Three electronics boxes stand one above another on a robot's deck, held only by flanges along their lower edges. This part joins one level to the next, four to a level, and one design must serve both levels. 1,600 a year.

- Boxes repeat every 40.5 mm in height. Flanges are 2 mm thick with 3.4 mm holes, whose centres lie 7.5 mm from the box wall and 5.5 mm from the flange's edge.
- At the bottom, the first flange lies on a 2 mm deck; an M3 lock nut 4 mm high goes underneath.
- At the top, an M3 x 8 screw holds the last flange.
- A 100 N push at the top of the stack gives each piece 25 N sideways and 49 N of pull.
- Boxes must lift off one at a time, from above.

To lift boxes off one by one, each post must clamp the flange below it and offer a thread to the next. So it is a hexagon with an M3 stud below and an M3 thread above, turned from 5 mm brass bar. The body is 40.5 - 2 = 38.5 mm long.

The 9 mm stud suits both levels. At the bottom it passes flange, deck and nut, 8 mm in all. Higher up it enters the post below by 7 mm, where the thread is 9 mm deep. A 1.5 mm relief lets the shoulder seat, and it lies inside the flange, so no thread is lost.

Sideways, 25 N x 19 mm bends the bored end to about 41 MPa. The 2.3 mm neck is spared bending while the shoulder stays clamped. That takes about 610 N, or 147 MPa in the neck.

CAD program (CadQuery, mm):

```python
"""Standoff. M3 male below z = 0, M3 female at the top."""

import cadquery as cq
from math import cos, radians, tan

LEAD_IN = 0.3
BOX_PITCH = 40.5
EAR_T = 2
POST_AF, POST_L, POST_STUD, POST_TAP, POST_DRILL = 5, BOX_PITCH - EAR_T, 9, 9, 11
POST_RELIEF_D, POST_RELIEF_L = 2.3, 1.5


def turned(points):
    """A half section of (radius, z) points, revolved about z."""
    return cq.Workplane("XZ").polyline(points).close().revolve(360, (0, 0, 0), (0, 1, 0))


def point(d):
    """Height of a 118 degree drill's point."""
    return d / 2 / tan(radians(59))


core, neck = 2.5, POST_RELIEF_D / 2
stud = [(0, -POST_STUD), (1.1, -POST_STUD), (1.5, 0.4 - POST_STUD), (1.5, -POST_RELIEF_L), (neck, -POST_RELIEF_L), (neck, 0), (0, 0)]
bore = [(0, 0), (1.5 + LEAD_IN, 0), (1.5, LEAD_IN), (1.5, POST_TAP), (core / 2, POST_TAP), (core / 2, POST_DRILL), (0, POST_DRILL + point(core))]

post = (
    cq.Workplane("XY")
    .polygon(6, POST_AF / cos(radians(30)))
    .extrude(POST_L)
    .union(turned(stud))
    .cut(turned([(r, POST_L - depth) for r, depth in bore]))
)

result = post
```
